- This piece mounts a servo motor on its machine and carries the front bearing. 20,000 are needed a year.
- Datum: mounting face and shaft axis; z rearward, angles from +x towards +y.
- Machine: 80 mm square face, pilot 70 h7 standing 3 mm forward, four 7 mm holes at radius 45, at 45, 135, 225 and 315°.
- Bearing: 35 mm outside, 21.4 mm inner ring, z 1.5 to 12.5; 414 N across, 108 N along.
- Bearing retainer: ring 48/30 mm behind the bearing, with M2 threads at radius 21.25, at 90, 210 and 330°; screws come from the front.
- Shaft: 15 mm; its snap ring, 18.5 mm across when spread, goes in from the front and sits at z 0.5 to 1.5.
- Frame: face at z 10, bore 71 mm, dowel of 3 mm standing 4 mm out at radius 42.5, 240°.
- M3 tie screws arrive from behind at radius 42.5, at 30, 120, 210 and 300°, and end at z 5.
- Stator resin starts at z 13.5. Joint to IP55.

Pilot and bearing seat must be accurate; the rest is ribs and pockets. That suits a die casting in A380, turned on both sides.

The bearing's boss ends at z 12.2, so the bearing stands 0.3 mm proud and the retainer clamps the ring, not the boss. The seat is loaded lightly: 414 / (35 x 10.3) = 1.1 MPa. Six ribs, 2 mm thick at their crests, tie the boss to the rim.

The shaft's hole is 20 mm, which lets the spread snap ring through. Behind it a 30 mm recess keeps the ring and the bearing's inner ring free. The retainer's screw heads sit in a ring groove and counterbores, 0.5 mm below the mounting plane.

A 3 mm spigot with an O-ring groove 0.8 mm deep centres and seals the frame; a 1 mm cord is squeezed by a fifth. The tie screws get 5 mm of M3 thread. Lugs are cored out beside the threads, to keep the walls even. The dowel's hole is 0.1 mm loose.

The part in build123d (millimetres):

```python
"""Front flange."""

import functools
import math
from build123d import *

HALF = 40  # axis to each flat
GROOVE_R = 6.5  # corner grooves, which clear the mounting bolts
NOTCH_R = 4  # notches round screw heads; this piece has none
FRAME_EDGE_R = 1.5
FRAME_Z = 10
BRACKET_Z = 45.5
HOUSING_Z = 61.5
COVER_Z = 92
SCREW_R = 42.5  # circle of the tie screws, the dowel and the lugs without a screw
TIE_ANGLES, COVER_ANGLES = (30, 120, 210, 300), (60, 150, 240, 330)
STOCK = 0.6  # machining stock on die castings
DRAFT, CORE_DRAFT = 1, 3
ROOT_R, FLOOR_R = 0.8, 0.5  # fillets at the foot of ribs and bosses, and in cored pockets
WIDE_POCKET = [(35.9, 11, 1.2), (38.2, 11, 1.2), (38.2, 23, 1.5), (30.2, 23, 1.2), (33.6, 17.2)]  # cores out a lug without a screw
SCREW_POCKETS = ([(35.9, 11, 1.2), (38.2, 11, 1.2), (38.2, 17.4, 1.2), (33.5, 17.4, 1.2)],
                 [(32.2, 19.2, 1), (33.8, 19.2, 1), (33.8, 23.2, 1), (29.4, 23.2, 1)])  # on both sides of a screw
CLEAR = {2: 2.4, 2.5: 2.9, 3: 3.4}  # clearance holes by thread
FRONT_BORE_D = 71
SPIGOT_L, SPIGOT_WALL, SPIGOT_PLAY = 3, 2.2, 0.05
RING_GROOVE_W = 1.3
RING_GROOVE_DEEP = 0.8
RING_LAND = 0.7
LEAD = 0.4  # lead-in chamfers
EDGE = 0.2  # broken edges
DOWEL_D = 3
DOWEL_PLAY = 0.1
DOWEL_DRILL = 5.5
DOWEL_ANGLES = {FRAME_Z: 240, BRACKET_Z: 240, HOUSING_Z: 240, COVER_Z: 300}
FLANGE_T, FLANGE_CORNER_R = 8, 6
FLANGE_BREAK = 0.3  # chamfer on the face's outline, the ring groove's rim and the mouths of the holes
STEP_HALF, STEP_ARM = 39.7, 24.5  # the seat of the frame, behind the flange
PILOT_D, PILOT_H = 70, 3
BOLT_R, BOLT_HOLE_D, BOLT_ANGLES = 45, 7, (45, 135, 225, 315)
FACE_GROOVE_R = (18.5, 24)
BOSS_FACE_Z, BOSS_RING_D, BOSS_RING_DEEP, SHAFT_HOLE_D = -2, 29, 0.3, 20
RETAINER_R, RETAINER_ANGLES, RETAINER_SEAT_Z, RETAINER_SINK_D = 21.25, (90, 210, 330), 2.5, 5
FRONT_BEARING = (15, 35, 11, 21.4)
FRONT_BEARING_Z = 1.5
RETAINER_Z = FRONT_BEARING_Z + FRONT_BEARING[2]
FRONT_BOSS_Z = RETAINER_Z - 0.3  # the narrowest outer ring still stands 0.13 proud, and the retainer clamps it with screws at 0.12 N m
CIRCLIP_ROOM_D, CIRCLIP_ROOM_Z = 30, 0
BOSS_D = 7
UP = (Align.CENTER, Align.CENTER, Align.MIN)


def polar(r, angle):
    return r * math.cos(math.radians(angle)), r * math.sin(math.radians(angle))


def circle_of(r, angles, z=0):
    return [(*polar(r, a), z) for a in angles]


def lean(depth, angle):
    return depth * math.tan(math.radians(angle))


def corners(points):
    """For each corner (x, y) or (x, y, radius) of a closed outline: the point, its radius and the unit ways to both neighbours."""
    spots = [Vector(p[0], p[1]) for p in points]
    return [(b, p[2] if len(p) > 2 else 0, (a - b).normalized(), (c - b).normalized()) for p, a, b, c in zip(points, spots[-1:] + spots, spots, spots[1:] + spots[:1])]


def rounded(points):
    """Each corner as its point, or as start, middle and end of its arc."""
    result = []
    for spot, radius, back, ahead in corners(points):
        half = math.radians(back.get_angle(ahead)) / 2
        reach, rise = radius / math.tan(half), radius / math.sin(half) - radius
        result.append([spot + back * reach, spot + (back + ahead).normalized() * rise, spot + ahead * reach] if radius else [spot])
    return result


def shape(points):
    """A flat outline through (x, y) or (x, y, corner radius)."""
    bends, edges = rounded(points), []
    for bend, following in zip(bends, bends[1:] + bends[:1]):
        if len(bend) == 3:
            edges.append(Edge.make_three_point_arc(*bend))
        if (bend[-1] - following[0]).length > 1e-6:
            edges.append(Edge.make_line(bend[-1], following[0]))
    face = Face(Wire(edges))
    return face if face.normal_at().Z > 0 else -face


def drafted(points, z0, z1, angle):
    """Two sections to loft: an anticlockwise outline at z0, and the same at z1, drawn in by the draft angle."""
    inset, moved = lean(abs(z1 - z0), angle), []
    for spot, radius, back, ahead in corners(points):
        side = math.copysign(1, ahead.cross(back).Z)  # +1 at an outside corner
        spot += (back + ahead).normalized() * (side * inset / math.sin(math.radians(back.get_angle(ahead)) / 2))
        moved.append((spot.X, spot.Y, radius and radius - side * inset))
    return [Pos(0, 0, z0) * shape(points), Pos(0, 0, z1) * shape(moved)]


def section(points):
    """A half section through (r, z) or (r, z, corner radius), to revolve about z."""
    return Plane.XZ * shape(points)


def bore_section(profile):
    """The room inside a bored profile."""
    return section([(0, profile[0][1]), *profile, (0, profile[-1][1])])


def dowel_hole(z, way, play=0):
    """The dowel's hole in the joint face at z; way is +1 if it runs to the rear."""
    r = (DOWEL_D + play) / 2
    with BuildPart() as hole:
        revolve(bore_section([(r, z), (r, z + way * DOWEL_DRILL), (r / 10, z + way * (DOWEL_DRILL + lean(0.9 * r, 31)))]), Axis.Z)
    return Pos(polar(SCREW_R, DOWEL_ANGLES[z])) * hole.part


def but(angles, angle):
    return [a for a in angles if a != angle]


def body_corners(half, arm, edge, notched=()):
    """The body's outline: a square with grooved corners, notched at the screws of these angles."""
    points, far, near = [], *polar(SCREW_R, 30)
    for turn in range(0, 360, 90):
        corner = [(half, arm, edge), (arm, arm, GROOVE_R), (arm, half, edge)]
        if turn + 30 in notched:
            corner[:1] = [(half, near - NOTCH_R, edge), (far - NOTCH_R, near - NOTCH_R, NOTCH_R), (far - NOTCH_R, arm, 0.9)]
        c, s = polar(1, turn)
        points += [(x * c - y * s, x * s + y * c, r) for x, y, r in corner]
    return points


def lug_pockets(outlines, angles, z0, z1, draft=CORE_DRAFT):
    """Cores that run from z0 to z1 in the lugs at those screw angles."""
    with BuildPart() as cores:
        for points in outlines:
            for angle in angles:
                placed = [(y, x, *r) for x, y, *r in points[::-1]] if angle % 90 > 45 else points
                loft([Rot(0, 0, angle - angle % 90) * face for face in drafted(placed, z0, z1, draft)], ruled=True)
        fillet(cores.edges().group_by(Axis.Z)[0 if z1 < z0 else -1], FLOOR_R)
    return cores.part


def spigot_profile(bore, z, way):
    """From the tip to the shoulder at z; way is +1 if the spigot points to the rear."""
    r = (bore - SPIGOT_PLAY) / 2
    return [(r - EDGE, z + way * SPIGOT_L), (r, z + way * (SPIGOT_L - 2 * EDGE)), (r, z)]


def spigot_cut(bore, z, way):
    """What is turned off a cast spigot and its shoulder, with the O-ring's groove."""
    tip, edge, root = spigot_profile(bore, z, way)
    floor, inner, over = bore / 2 - RING_GROOVE_DEEP, bore / 2 - SPIGOT_WALL - 1, tip[1] + way * 2
    z0, z1 = z + way * RING_LAND, z + way * (RING_LAND + RING_GROOVE_W)
    return section([(inner, over), (inner, tip[1]), tip, edge, (root[0], z1), (floor, z1), (floor, z0), (root[0], z0), root, (2 * HALF, z), (2 * HALF, over)])


def cast_spigot(bore, z, way):
    """A spigot as cast, with its stock and a fillet at its foot."""
    r, foot, tip = bore / 2 + STOCK, z + way * STOCK, z + way * (SPIGOT_L + STOCK)
    return section([(0, z), (r + 0.8, z), (r + 0.8, foot), (r + 0.2, foot, FLOOR_R), (r, tip), (0, tip)])


PILOT_PROFILE = [(PILOT_D / 2 - LEAD, -PILOT_H), (PILOT_D / 2, LEAD - PILOT_H), (PILOT_D / 2, 0, 0.4)]
FRONT_SEAT_PROFILE = [(FRONT_BEARING[1] / 2 + LEAD, FRONT_BOSS_Z), (FRONT_BEARING[1] / 2, FRONT_BOSS_Z - LEAD), (FRONT_BEARING[1] / 2, FRONT_BEARING_Z), (CIRCLIP_ROOM_D / 2 - 1, FRONT_BEARING_Z)]
FRONT_BOSS_R = RETAINER_R + BOSS_D / 2 + 1.5


@functools.cache
def flange_casting():
    front, rear, rim = -PILOT_H - STOCK, FRAME_Z + SPIGOT_L + STOCK, FRONT_BORE_D / 2 - SPIGOT_WALL
    boss, seat, (inner, outer) = FRONT_BOSS_Z + STOCK, FRONT_BEARING[1] / 2 - STOCK, FACE_GROOVE_R
    ring, ring_z = BOSS_RING_D / 2, BOSS_FACE_Z + BOSS_RING_DEEP
    with BuildPart() as flange:
        with BuildSketch(Plane.XY.offset(-STOCK)):
            RectangleRounded(2 * HALF, 2 * HALF, FLANGE_CORNER_R)
        extrude(amount=FLANGE_T + STOCK, taper=1.5 * DRAFT)
        loft(drafted(body_corners(STEP_HALF, STEP_ARM, FRAME_EDGE_R), FLANGE_T, FRAME_Z + STOCK, CORE_DRAFT), ruled=True)
        revolve(cast_spigot(FRONT_BORE_D, FRAME_Z, 1), Axis.Z)
        revolve(cast_spigot(PILOT_D, 0, -1), Axis.Z)
        # Ring groove and bearing boss in the pilot
        revolve(section([(0, front), (outer + 0.1 + FLANGE_BREAK + STOCK, front), (outer + 0.1, FLANGE_BREAK - PILOT_H), (outer - 0.1, 0, 0.8), (inner + 0.1, 0, 0.8),
                         (inner - 0.1, BOSS_FACE_Z, 0.5), (ring + 0.1, BOSS_FACE_Z), (ring, ring_z), (0, ring_z)]), Axis.Z, mode=Mode.SUBTRACT)
        # Hollow round the bearing's boss, with ribs and screw bosses
        revolve(section([(rim + 0.1, rear), (rim - 0.6, 1, 1.5), (outer + 3.5, 1, 1.5), (outer + 2, 3.5, 1.5), (seat + 4.4, 3.5, 1.5),
                         (seat + 3.9, boss), (0, boss), (0, rear)]), Axis.Z, mode=Mode.SUBTRACT)
        with BuildSketch(Plane.XY.offset(boss)):
            with Locations(circle_of(RETAINER_R, RETAINER_ANGLES)):
                Circle(BOSS_D / 2)
        extrude(amount=1 - boss, taper=-CORE_DRAFT)
        fillet([edge for edge in flange.edges(Select.NEW) if edge.center().Z < boss - EDGE], ROOT_R)
        with BuildSketch(Plane.XY.offset(FLANGE_T)):
            with PolarLocations(27, 6):
                Rectangle(14, 2)
        extrude(amount=0.5 - FLANGE_T, taper=-CORE_DRAFT)
        fillet(flange.edges(Select.NEW), ROOT_R)
        revolve(bore_section([(seat + 0.2, boss), (seat - 0.2, FRONT_BEARING_Z + STOCK, 0.8), (CIRCLIP_ROOM_D / 2 + 0.1, FRONT_BEARING_Z + STOCK), (CIRCLIP_ROOM_D / 2 - 0.1, CIRCLIP_ROOM_Z, 0.8),
                              (SHAFT_HOLE_D / 2 + 0.1, CIRCLIP_ROOM_Z), (SHAFT_HOLE_D / 2, -STOCK), (SHAFT_HOLE_D / 2 + 0.1, ring_z)]), Axis.Z, mode=Mode.SUBTRACT)
        with BuildSketch(Plane.XY.offset(-STOCK)):
            with Locations(circle_of(BOLT_R, BOLT_ANGLES)):
                Circle(BOLT_HOLE_D / 2 - 0.7)
        extrude(amount=FLANGE_T + STOCK, taper=-CORE_DRAFT, mode=Mode.SUBTRACT)
        with BuildSketch(Plane.XY.offset(FLANGE_T)):
            with Locations(circle_of(BOLT_R, BOLT_ANGLES)):
                Circle(BOLT_HOLE_D / 2 + FLANGE_BREAK)
        extrude(amount=-1, taper=45, mode=Mode.SUBTRACT)
        add(lug_pockets(SCREW_POCKETS, (*TIE_ANGLES, DOWEL_ANGLES[FRAME_Z]), FRAME_Z + STOCK, 3), mode=Mode.SUBTRACT)
        add(lug_pockets([WIDE_POCKET], but(COVER_ANGLES, DOWEL_ANGLES[FRAME_Z]), FRAME_Z + STOCK, 2.5), mode=Mode.SUBTRACT)
    return flange.part


with BuildPart() as flange:
    add(flange_casting())
    revolve(section([(0, -PILOT_H - 2), (0, -PILOT_H), *PILOT_PROFILE, (2 * HALF, 0), (2 * HALF, -PILOT_H - 2)]), Axis.Z, mode=Mode.SUBTRACT)
    revolve(spigot_cut(FRONT_BORE_D, FRAME_Z, 1), Axis.Z, mode=Mode.SUBTRACT)
    revolve(bore_section([(FRONT_BOSS_R, FRONT_BOSS_Z + 2), (FRONT_BOSS_R, FRONT_BOSS_Z), *FRONT_SEAT_PROFILE]), Axis.Z, mode=Mode.SUBTRACT)
    with Locations(circle_of(BOLT_R, BOLT_ANGLES)):
        Hole(BOLT_HOLE_D / 2)
    with Locations(circle_of(SCREW_R, TIE_ANGLES)):
        Hole(3 / 2)  # M3
    chamfer([edge for edge in flange.edges().filter_by_position(Axis.Z, -0.01, 0.01) if (edge @ 0).length > PILOT_D / 2 + 1], FLANGE_BREAK)
    with Locations(circle_of(RETAINER_R, RETAINER_ANGLES, -PILOT_H)):
        Hole(CLEAR[2] / 2)
        Cylinder(RETAINER_SINK_D / 2, PILOT_H + RETAINER_SEAT_Z, align=UP, mode=Mode.SUBTRACT)
    add(dowel_hole(FRAME_Z, -1, DOWEL_PLAY), mode=Mode.SUBTRACT)

result = flange.part
```
